A four-line interference choke is wound on a square frame core, and this part holds its eight wire ends for soldering into a circuit board and keeps the four lines apart, at up to 1000 V between them. About the core's axis, the 3 mm wire ends come down on a 54 mm circle, 25° to either side of each leg's middle; the core's window is 32 mm square with 3 mm corner radii, and in it neighbouring windings stand 6.8 mm apart across each corner and are 30.4 mm high overall. It meets the solder wave's heat through the thick copper ends, and 200,000 are needed a year.

Solder heat runs up eight 3 mm copper ends, which would soften a common thermoplastic around them. Phenolic doesn't melt, so I press the part from that.

The base is a disc 60 mm across and 2 mm thick. Its eight 3.3 mm holes give each wire 0.15 mm of play all round and hold the pitch for the board; 1.35 mm of rim is left outside them, the part's thinnest place.

A cross stands on the disc along the window's diagonals, where the windings leave free corners. Its blades are 2.4 mm thick at the root, which leaves about 2.2 mm to the wire on each side, and 40.5 mm long, just short of the window's corners. They rise 30.4 mm, the windings' full height, and so part neighbouring lines where these come closest. Draft of 0.6° and rounded roots let the tall blades leave the mould.

The part in CadQuery (millimetres):

```python
"""Filter header. Holds the windings' eight ends at the pitch of the board's holes. Its cross stands in the core's window, and parts the lines."""

from math import cos, hypot, radians, sin
import cadquery as cq

MOULD_R = 0.6
FILTER_H = 24
FILTER_DRAFT = 0.6
FILTER_BUILD = 3.2
HEADER_D = 60
HEADER_T = 2
FILTER_BARRIER = (40.5, 2.4, FILTER_H + 2 * FILTER_BUILD)  # a cross between the windings, which stand 6.8 apart

PIN_PLAY = 0.3
PINS = {
    "header": (3, [(27 * cos(radians(a + b)), 27 * sin(radians(a + b))) for a in range(0, 360, 90) for b in (-25, 25)]),
}

(d, places), (long, thick, high) = PINS["header"], FILTER_BARRIER


def in_corner(edge):
    """The straight edges at the foot of the cross, and the four upright ones where its arms meet."""
    c = edge.Center()
    foot = abs(c.z - HEADER_T) < 0.01
    meeting = HEADER_T < c.z < high and hypot(c.x, c.y) < thick
    return edge.geomType() == "LINE" and (foot or meeting)


header = (
    cq.Workplane("XY")
    .circle(HEADER_D / 2)
    .pushPoints(places)
    .circle((d + PIN_PLAY) / 2)
    .extrude(HEADER_T)
)
wall = cq.Workplane("XY", origin=(0, 0, HEADER_T)).rect(long, thick).extrude(high, taper=FILTER_DRAFT)
for angle in (45, -45):
    header = header.union(wall.rotate((0, 0, 0), (0, 0, 1), angle))
header = header.edges().filter(in_corner).fillet(MOULD_R)

result = header
```
